A walking toy is driven by this spring, which must give 60 to 70 N mm when wound tight and still at least 32 N mm after five turns of running. It works in a room of 12.9 mm radius and 7.6 mm depth, round a 5 mm core with a slot 0.4 mm wide that lies 1.5 mm off the axis and opens over a nose of 1 mm radius, and its outer end has to hold on the edge of a guard of 0.5 mm steel at the room's rim. Children wind it by hand, often to the stop, and the maker uses 200,000 a year.

The torque comes from the strip's section and the stress it can bear. Hardened strip of 0.2 × 7 mm at 1,440 MPa gives 1,440 × 7 × 0.2²/6 = 67 N mm, and 7 mm leaves side play in the 7.6 mm room. The core is 25 times the strip's thickness, which suits that stress.

Length sets how slowly the torque falls. With about 1,020 mm it drops by some 6 N mm a turn, so about 37 N mm remain after five turns. The strip then fills 204 of the room's 503 mm², which leaves space to unwind.

It is coiled from the inner end outward and then wound tight once, which presets it. Both ends are annealed so that they can be bent sharply. The inner one is a short straight in the core's slot, leaving over the nose at 1.15 mm radius. The outer one is a hook with two 3.1 mm legs that closes round the guard's edge.

CAD program (CadQuery, mm):

```python
"""Mainspring."""

from math import asin, cos, degrees, radians, sin
import cadquery as cq

MAIN_TEETH = 54
SLIP = 0.05
ARBOR_ANGLE = 52
CORE_D = 5
SLOT_AT = 1.5
SLOT_END = -0.8
SPRING_T = 0.2
SPRING_W = 7
SPRING_HOOK_R, SPRING_LEAD, SPRING_PITCH, SPRING_HALF_TURNS, SPRING_TAIL = 1.15, 0.4, 0.44, 43, 3.1
GUARD_ANGLES = (-45, 75, 195)
SPINDLE_TILT = 38
SPINDLE_ANGLE = 90 + SPINDLE_TILT
MAIN_POSE = 180 + ARBOR_ANGLE % (360 / MAIN_TEETH)
FIRST_COIL_R = CORE_D / 2 + SPRING_T / 2 + SLIP
HOOK_ANGLE = degrees(asin((SLOT_AT - SPRING_HOOK_R) / (FIRST_COIL_R - SPRING_HOOK_R)))
HOOK_X = (FIRST_COIL_R - SPRING_HOOK_R) * cos(radians(HOOK_ANGLE))
SPRING_START = (SLOT_END + 0.2, SLOT_AT)


def spring_path():
    """The strip from the arbor's slot outward: (length, 0) for a straight, (radius, angle) for a bend.
    It is preset, so that wound tight it is strained by 0.7 % all along. Run down, its outer coils press on the guards; they are drawn as an even spiral"""
    radii = [FIRST_COIL_R, *[FIRST_COIL_R + SPRING_LEAD + k * SPRING_PITCH / 2 for k in range(SPRING_HALF_TURNS)]]
    coils = [((inner + outer) / 2, -180) for inner, outer in zip(radii, radii[1:])]
    coils[-1] = (coils[-1][0], -((HOOK_ANGLE + MAIN_POSE - SPINDLE_ANGLE - GUARD_ANGLES[0]) % 180))
    return [(HOOK_X - SPRING_START[0], 0), (SPRING_HOOK_R, HOOK_ANGLE - 90), *coils, (SPRING_TAIL, 0), (SPRING_HOOK_R, 180), (SPRING_TAIL, 0)]


def advance(station, size, angle):
    """The station (x, y, heading) half a straight or half a bend further along the strip's middle line"""
    x, y, heading = station
    chord = 2 * size * sin(radians(abs(angle) / 4)) if angle else size / 2
    direction = radians(heading + angle / 4)
    return x + chord * cos(direction), y + chord * sin(direction), heading + angle / 2


def surface_point(station, side):
    """The point on the strip's left (1) or right (-1) surface at a station"""
    x, y, heading = station
    offset = side * SPRING_T / 2
    return x - offset * sin(radians(heading)), y + offset * cos(radians(heading))


def draw(outline, angle, middle, end, side):
    """Draw one straight or bend of a surface"""
    if angle:
        return outline.threePointArc(surface_point(middle, side), surface_point(end, side))
    return outline.lineTo(*surface_point(end, side))


pieces = []
at = (*SPRING_START, 0)
for size, angle in spring_path():
    middle = advance(at, size, angle)
    end = advance(middle, size, angle)
    pieces.append((angle, at, middle, end))
    at = end

# out along the right surface, back along the left one
spring = cq.Workplane("XY").moveTo(*surface_point(pieces[0][1], -1))
for angle, _, middle, end in pieces:
    spring = draw(spring, angle, middle, end, -1)
spring = spring.lineTo(*surface_point(at, 1))
for angle, start, middle, _ in reversed(pieces):
    spring = draw(spring, angle, middle, start, 1)

result = spring.close().extrude(SPRING_W)
```
